Upper member of a palletizer's upright frame; a travelling column hangs on a rail along its front. x runs from the left end, y from the front face, z from the underside.

- Joins two posts, 150 wide and 250 deep, centred at x 75 and 2805; a slim post props it at x 1605, y 222.
- Rail centreline on the front face at z 74. Worst load at mid-span: 3.3 kN outward, 2.7 kN down. Outward bend below 0.5 mm.
- A vertical Ø35 shaft enters from below at x 213.6, y 152. Its Ø65 coupling stands inside, z 7 to 81, with a screw at z 66 turned from behind. A Ø90 reducer pilot enters from above.
- Underneath: M10 idler screws at x 2595 and 2702, y 152; four switches on pairs of M4 screws 16 apart, starting at x 472, 624, 2384 and 2536, y 33.
- On top: a cable duct on five M4 screws, every 660 from x 120, y 18.
- Welded to it in the frame: a 12 mm seat bar that takes the rail's screws, a 12 mm plate on top that centres and holds the reducer, and a bar inside, tapped M10 for the idler screws.
- Two cables of the reducer's motor, Ø9 and Ø5, pass vertically near x 2805, y 125.
- 60 a year.

The outward pull decides the section, so I lay a 250 × 100 × 4 hollow section flat. Its stiffness about the vertical axis is 20.9 × 10⁶ mm⁴, and 3.3 kN at the middle of a 2,730 mm span bends it about 0.3 mm. The 250 also matches the depth of the posts, and the 92 mm inside height takes the coupling.

It is S235, sawn to 2,880 and drilled in a jig, then welded and powder-coated with the frame. The top opening is Ø92, which leaves the Ø90 pilot free: a tube wall is no place for a precise bore. The shaft gets Ø45 below, and a Ø20 hole in the rear wall lets a key reach the coupling screw. Switches and duct screw into M4 threads in the 4 mm wall, more than five turns each. The idler screws get 11 mm clearance holes. A Ø60 hole through both walls takes the cables.

CAD program (CadQuery, mm):

```python
"""Top beam: x from its left end, y and z from the middle of the section; the front faces -Y."""

import cadquery as cq

SIDES = (-1, 1)
CLEAR = {4: 4.5, 5: 5.5, 6: 6.6, 8: 9, 10: 11, 12: 13.5, 16: 17.5}
CABLE_HOLE = 60
X_REDUCER_PILOT = 90
SLIDE_SCREWS = (-55, 52)
X_SLOW = 150
SWITCH_GAP = 2.5
SWITCH_PAST = 2
FLAT_SWITCH = (50, 20, 12)
FLAT_SWITCH_SCREWS = (14, 30)
FRAME_L, FRAME_D, FRAME_H = 2880, 250, 1900
POST_W = 150
TOP_BEAM_W, TOP_BEAM_H, TOP_BEAM_WALL = FRAME_D, 100, 4
POST_X = (POST_W / 2, FRAME_L - POST_W / 2)
BEAM_UNDER = FRAME_H - TOP_BEAM_H
X_RANGE = (-2000, 0)
PILLOW_H = 47.6
PILLOW_PAD = (170, 50, 16)
SHAFT_X = POST_W + PILLOW_PAD[2] + PILLOW_H
SHAFT_Y = 152
SHAFT_D = 35
X_IDLER = 2650
X_COUPLING_Z = 1807
X_COUPLING_L = 74
COUPLING_SCREW_IN = 15
DUCT_SCREW_Y = 18
DUCT_SCREWS = range(120, 2850, 660)
COLUMN_X = 2620
BRACKET_X = -95
BELT_ARM_Z = (265, 1698)
BELT_ARM_T = 20
STRIKER_X, STRIKER_Y = -35, 33  # the bar that trips the switches; the column carries it
STRIKER = (60, 30, BEAM_UNDER - FLAT_SWITCH[2] - SWITCH_GAP - BELT_ARM_Z[1] - BELT_ARM_T / 2)
X_STRIKES = [COLUMN_X + BRACKET_X + STRIKER_X + end + side * STRIKER[0] / 2 for end, side in zip(X_RANGE, SIDES)]
X_SWITCH_X = sorted(x + side * past for x, side in zip(X_STRIKES, SIDES) for past in (SWITCH_PAST, -X_SLOW))


def hollow_section(w, h, wall, plane, length):
    outer = cq.Workplane(plane).rect(w, h).extrude(length).edges("|X").fillet(2 * wall)
    inner = cq.Workplane(plane).rect(w - 2 * wall, h - 2 * wall).extrude(length).edges("|X").fillet(wall)
    return outer.cut(inner)


BEAM_PORT_Y = 125


def make_top_beam():
    rear, top = TOP_BEAM_W / 2, TOP_BEAM_H / 2
    upper = cq.Workplane("XY", origin=(0, 0, top))
    under = cq.Workplane("XY", origin=(0, 0, -top))
    back = cq.Workplane("XZ", origin=(0, rear, 0))
    coupling_screw_z = X_COUPLING_Z + X_COUPLING_L - COUPLING_SCREW_IN - BEAM_UNDER - top
    return (
        hollow_section(TOP_BEAM_W, TOP_BEAM_H, TOP_BEAM_WALL, "YZ", FRAME_L)
        .copyWorkplane(upper)
        .pushPoints([(SHAFT_X, SHAFT_Y - rear)])
        .circle((X_REDUCER_PILOT + 2) / 2)
        .cutBlind(-TOP_BEAM_WALL)
        .copyWorkplane(under)
        .pushPoints([(SHAFT_X, SHAFT_Y - rear)])
        .circle((SHAFT_D + 10) / 2)
        .cutBlind(TOP_BEAM_WALL)
        # way to the coupling's screw
        .copyWorkplane(back)
        .pushPoints([(SHAFT_X, coupling_screw_z)])
        .circle(20 / 2)
        .cutBlind(TOP_BEAM_WALL)
        .copyWorkplane(under)
        .pushPoints([(POST_X[1], BEAM_PORT_Y - rear)])
        .circle(CABLE_HOLE / 2)
        .cutBlind(TOP_BEAM_H)
        .copyWorkplane(under)
        .pushPoints([(x + dx, STRIKER_Y - rear) for x in X_SWITCH_X for dx in FLAT_SWITCH_SCREWS])
        .circle(4 / 2)
        .cutBlind(TOP_BEAM_WALL)
        .copyWorkplane(under)
        .pushPoints([(X_IDLER + x, SHAFT_Y - rear) for x in SLIDE_SCREWS])
        .circle(CLEAR[10] / 2)
        .cutBlind(TOP_BEAM_WALL)
        .copyWorkplane(upper)
        .pushPoints([(x, DUCT_SCREW_Y - rear) for x in DUCT_SCREWS])
        .circle(4 / 2)
        .cutBlind(-TOP_BEAM_WALL)
    )


result = make_top_beam()
```
